This piece carries a swing drive out beyond the end of a small slide's carriage. The origin is the carriage's middle, at the piece's underside. It rests on two strips, 10 wide and 90 long, at y = ±43, with M5 threads below them at x = ±35 and a 4 mm pin in each at x = 0, standing 6 up into the piece. An upright plate, 14 thick and 70 wide, stands on it from x = -148 to -134, with M5 threads in its foot at y = ±15. Side gussets, which run from x = -148 to -98, need M5 threads at x = -107, y = ±35, 5 up. On the side y = +48, a cable bracket needs M4 threads at x = -25 and -16 and an earth lug one at x = -60, all 5 up. The tool pushes with 130 N along x, up to 223 above the underside. Indoors; 50 a year.

The push makes a moment of 130 × 0.223 = 29 N m, which the piece must carry across its overhang. A plate 10 thick does so: at the neck, 70 wide, 29,000 / (70 × 10² / 6) gives 25 MPa.

It is milled from aluminium 6061-T6. The wide part, 96 across, covers the strips; from x = -94 it narrows to the upright's width, so the gussets lie flat against its edges.

The carriage screws are only 5 from the edge. A 9 mm counterbore there would leave a wall of 0.5, so the heads sit in notches that are open to the side, with 4.6 mm of metal under them.

The upright's screws come from below and are sunk. In the underside, one pin enters a round hole and the other a slot 7 deep, which takes up the error in their distance. The side threads lie in the middle of the edge.

CAD program (build123d, mm):

```python
"""Platform."""

from dataclasses import dataclass
from types import SimpleNamespace as Sizes
from build123d import *

PITCH = {3: 0.5, 4: 0.7, 5: 0.8, 6: 1, 8: 1.25}
CLEARANCE = {3: 3.4, 4: 4.5, 5: 5.5, 6: 6.6}
COUNTERBORE = {3: 6, 4: 8, 5: 9, 6: 11}
HEAD_SUNK = 0.4  # a cap head lies this far under its face
PIN_SLOT = Sizes(l=1, play=0.04)  # the second dowel of a pair goes into a slot, this much longer and wider than itself
UP = (0, 0, 1)
DOWN = (0, 0, -1)
FRONT = (0, -1, 0)
BACK = (0, 1, 0)
SIDES = (-1, 1)
SQUARE = (0, 90, 180, 270)
CUT = Mode.SUBTRACT
X = Sizes(
    length=794, stroke=600, lead=30, axis=55, at=342,  # at: where the carriage stands
    half=58, foot=50, sill=5, groove=19.5,  # base, from outside
    floor=12, ledge=20, wall_in=43, wall_top=35, end_dowel=(38, 12),
    side_top=57.5, side_shoulder=51, side_flat=50, side_in=47.5,  # side cover
    top=82, top_half=25, eave=(35, 61),  # top cover
    cover_screw=4, cover_screw_at=(15.5, 7),
    block_half=60, block_notch=(33.5, 58), crown=(23, 80), end_screw=5, end_upper=(52.5, 47.5), end_lower=(51, 16.5),  # end blocks
    carriage=120, wing_half=51, wing_low=59, wing_top=88, body_half=46,
    boss=12, boss_half=24, boss_low=30, shoulder_bore=23,  # bearing housings
    rail_l=790, rail_holes=20, runner="MGW15H", runner_l=73.8, runner_body=57, runner_holes=35, runner_pitch=74,
    small_screw=4, nut_screw_l=12, retainer_screw_l=12,
    screw_d=16, journal=12, seat_d=10, seat=(-36, -18), locknut=(19, 8), locknut_at=-9.5,
    thrust=(12, 28, 8), floating=(10, 26, 8), floating_in=2, clip=(8, 16, 1), spacer_d=17,
    retainer_d=47, retainer_t=4, retainer_bore=24, retainer_circle=36, retainer_angles=SQUARE,
    nut_d=32, nut_l=45, flange_d=52, flange_t=9, flange_flats=34, nut_circle=42, recess=(54, 37, 12),
    passage=20, lube=(31.5, 8), buffer_d=16, buffer_at=(36, 47),
)
Y = Sizes(
    length=248, stroke=100, lead=8, axis=41.5, at=156,
    half=45, foot=42, sill=4, groove=12.5,
    floor=7.5, ledge=19, wall_in=35, wall_top=21, end_dowel=(39.5, 8.5),
    side_top=42, side_shoulder=37, side_flat=40, side_in=35,
    top=61, top_half=25, eave=(32, 50),
    cover_screw=3, cover_screw_at=(12, 4),
    block_half=45, block_notch=(26, 44), crown=(20.5, 61), end_screw=4, end_upper=(39, 37), end_lower=(35, 14.5),
    carriage=90, wing_half=48, wing_low=43, wing_top=64, body_half=34,
    boss=8, boss_half=18, boss_low=25, shoulder_bore=18,
    rail_l=240, rail_holes=6, runner="MGW15C", runner_l=54.8, runner_body=38, runner_holes=20, runner_pitch=55,
    small_screw=3, nut_screw_l=10, retainer_screw_l=10,
    screw_d=12, journal=10, seat_d=8, seat=(-40, -19), locknut=(16, 8), locknut_at=-10.5,
    thrust=(10, 22, 6), floating=(8, 22, 7), floating_in=1, clip=(6, 12, 0.7), spacer_d=14,
    retainer_d=38, retainer_t=3, retainer_bore=19, retainer_circle=29, retainer_angles=(20, 160, 200, 340), retainer_flats=32,
    nut_d=24, nut_l=32, flange_d=42, flange_t=8, flange_flats=26, nut_circle=33, recess=(44, 29, 8),
    passage=14, lube=(23.5, 6), buffer_d=15, buffer_at=(26.5, 32),
)
COVER_WALL = 2
OVERTRAVEL = 5
FLANGE_SUNK = 1
RUNNER = Sizes(w=60, top=16, under=3.4, gap=0.8, rows=45, thread=4.2, screw_l=8, grip=4.3, lip=(34, 3))
RETAINER_SPIGOT, RETAINER_GAP = 1.3, 0.3  # the gap leaves the screws their pull on the outer rings
for s in (X, Y):
    s.runner_top = s.floor + RUNNER.top
    s.recess_depth = s.flange_t + FLANGE_SUNK
    s.under = s.top - COVER_WALL
    s.thrust_end = s.boss + RETAINER_GAP - RETAINER_SPIGOT
    s.thrust_start = s.thrust_end - 2 * s.thrust[2]
    s.floating_at = s.length - s.boss + s.floating_in
    s.buffer_l = (s.length - s.stroke - s.carriage) / 2 - OVERTRAVEL
    s.home = (s.length - s.stroke) / 2
    s.range = [s.home - s.at - OVERTRAVEL, s.home + s.stroke - s.at + OVERTRAVEL]  # from buffer to buffer
RISER_W = 10
RISER_PITCH = 70
RISER_DOWEL = 4
RISER_SLOT_DEPTH = 7  # in the underside of the platform
RISER_X = Y.wing_half - RISER_W / 2
JOIN = Sizes(left=-158, right=56, half=60, t=12, corner=9, notch_half=31.5, notch_end=-72, r=8.5)
Y_START = -188  # drive end of the Y base from the middle of X
PLATFORM = Sizes(t=10, left=-148, neck_half=35, neck_end=-94, r=3.5, notch_r=4, spare=(16, 9))
HEAD_SEAT = PLATFORM.t - 5 - HEAD_SUNK  # under the heads of its M5 screws
UPRIGHT_T = 14
UPRIGHT_BOLTS = 15
GUSSET = Sizes(t=10, l=50, h=38, flat=15, toe=10, holes=((7, 30), (41, 5)))
ANCHOR = Sizes(t=3, r=3, left=-47, w=36, h=54, reach=47, screws=(-25, -16), clip_z=30, spare=(-32, 14), ties=(20, 35))
EARTH = Sizes(y=362, high_x=-60, d=2.5, lug=(8, 0.8), barrel=(4, 5, 12))  # lugs on the X base, the joining plate and the platform


@dataclass
class Holes:
    """Like holes: their mouths, and the way that they look out of the piece."""
    at: list
    out: tuple
    d: float
    depth: float
    kind: str = "drilled"  # or tapped, reamed, seat, slot
    through: bool = False
    pilot: float = 0  # depth of the tap drill
    sink: tuple = (0, 0)  # counterbore: diameter, depth
    cone: float = 0  # countersink or lead-in, across its mouth
    along: tuple = None  # the way that a slot lies

    def places(self, proud=0):
        """Where a screw's head bears, or a pin stands."""
        return [Plane(Vector(p) + Vector(self.out) * (proud - self.sink[1]), z_dir=self.out).location for p in self.at]


def tapped(at, out, m, depth, through=False, pilot=None):
    return Holes(at, out, m, depth, "tapped", through, 0 if through else pilot or depth + 3 * PITCH[m])


def clear(at, out, m, depth, sunk=False):
    return Holes(at, out, CLEARANCE[m], depth, through=True, sink=(COUNTERBORE[m], m + HEAD_SUNK) if sunk else (0, 0))


def reamed(at, out, d, depth, through=False):
    return Holes(at, out, d, depth, "reamed", through)


def hole_and_slot(at, out, d, depth, through=False):
    """For two dowels that stand in another piece: the slot points at the hole, and takes up the error in their distance."""
    along = tuple((Vector(at[1]) - Vector(at[0])).normalized())
    return reamed(at[:1], out, d, depth, through), Holes(at[1:], out, d + PIN_SLOT.play, depth, "slot", through, along=along)


def slot_mouth(h):
    with BuildSketch(Plane(h.at[0], x_dir=h.along, z_dir=h.out)) as slot:
        SlotCenterToCenter(PIN_SLOT.l, h.d)
    return slot.sketch


def bore(*groups):
    """Cuts groups of holes into the part that is being built."""
    below = dict(align=(Align.CENTER, Align.CENTER, Align.MAX), mode=Mode.SUBTRACT)
    for h in groups:
        if h.kind == "slot":
            extrude(slot_mouth(h), h.depth, dir=-Vector(h.out), mode=CUT)
            continue
        with Locations(*h.places(h.sink[1])):
            Cylinder(h.d / 2, h.depth, **below)
            if h.pilot:
                Cylinder((h.d - PITCH[h.d]) / 2, h.pilot, **below)
            if h.sink[0]:
                Cylinder(h.sink[0] / 2, h.sink[1], **below)
            if h.cone:
                Cone(h.d / 2, h.cone / 2, (h.cone - h.d) / 2, **below)


def every(groups):
    return vars(groups).values()


def outline(corners, plane=Plane.XY):
    """A sketch through corners (x, y) or (x, y, radius)."""
    if sum(a[0] * b[1] - b[0] * a[1] for a, b in zip(corners, corners[1:] + corners[:1])) < 0:
        corners = corners[::-1]
    with BuildSketch(plane) as sketch:
        Polygon(*[c[:2] for c in corners], align=None)
        for x, y, *radius in corners:
            if radius:
                fillet(sketch.vertices().sort_by_distance((x, y, 0))[0], radius[0])
    return sketch.sketch


def corners(x0, x1, y0, y1, r=0):
    return [(x, y, r) if r else (x, y) for x, y in ((x0, y0), (x1, y0), (x1, y1), (x0, y1))]


def along_z(points, z0, z1, mode=Mode.ADD):
    extrude(outline(points, Plane.XY.offset(z0)), z1 - z0, dir=UP, mode=mode)


def spread(count, pitch, middle=0):
    return [middle + (k - (count - 1) / 2) * pitch for k in range(count)]


def platform_outline():
    p = PLATFORM
    half = [(p.left, p.neck_half), (p.neck_end, p.neck_half, p.r), (p.neck_end, Y.wing_half, 1), (Y.carriage / 2, Y.wing_half, 1)]
    return half + [(x, -y, *r) for x, y, *r in reversed(half)]


def platform_holes():
    p = PLATFORM
    (x, z), pins = GUSSET.holes[1], [(0, side * RISER_X, 0) for side in SIDES]
    return Sizes(
        table=clear([(x, side * RISER_X, HEAD_SEAT) for side in SIDES for x in spread(2, RISER_PITCH)], UP, 5, HEAD_SEAT),
        dowels=reamed(pins, DOWN, RISER_DOWEL, p.t, True), slot=hole_and_slot(pins, DOWN, RISER_DOWEL, RISER_SLOT_DEPTH)[1],
        spare=tapped([(p.spare[0], side * p.spare[1], p.t) for side in SIDES], UP, 3, p.t, True),
        upright=clear([(p.left + UPRIGHT_T / 2, side * UPRIGHT_BOLTS, 0) for side in SIDES], DOWN, 5, p.t, True),
        front=tapped([(p.left + x, -p.neck_half, z)], FRONT, 5, 13), back=tapped([(p.left + x, p.neck_half, z)], BACK, 5, 13),
        anchor=tapped([(x, Y.wing_half, p.t / 2) for x in (*ANCHOR.screws, EARTH.high_x)], BACK, 4, 9))


def platform_notches():
    """Seats for the screw heads, open to the edge, where a counterbore would leave too thin a wall."""
    r = COUNTERBORE[5] / 2
    return [corners(x - r, x + r, *sorted((side * (RISER_X - r), side * (Y.wing_half + r))), PLATFORM.notch_r) for side in SIDES for x in spread(2, RISER_PITCH)]


HALF_TURN = Rot(0, 0, 180)
X.frame = Location()
AT_JOIN = Pos(0, X.at, X.wing_top)
Y.frame = AT_JOIN * Location((Y_START, 0, JOIN.t), (0, 0, -90))
for s in (X, Y):
    s.table = s.frame * Pos(0, s.at, 0)
    s.middle = s.frame * Pos(0, s.length / 2, 0)
    s.far = s.frame * Pos(0, s.length, 0) * HALF_TURN
    s.shaft = s.frame * Location((0, 0, s.axis), (-90, 0, 0))
    s.nut = s.shaft * Pos(0, 0, s.at - s.carriage / 2 + s.recess_depth)
    s.retainer = s.shaft * Pos(0, 0, s.boss + RETAINER_GAP)
    s.lock = s.shaft * Pos(0, 0, s.locknut_at - s.locknut[1])
    s.rail = s.middle * Pos(0, 0, s.floor)
    s.runners = [s.table * Pos(0, y, s.floor) for y in spread(2, s.runner_pitch)]
    s.thrusts = [s.shaft * Pos(0, 0, s.thrust_start + k * s.thrust[2]) for k in range(2)]

with BuildPart() as part:
    along_z(platform_outline(), 0, PLATFORM.t)
    for notch in platform_notches():
        along_z(notch, HEAD_SEAT, PLATFORM.t, CUT)
    bore(*every(platform_holes()))

result = part.part
```
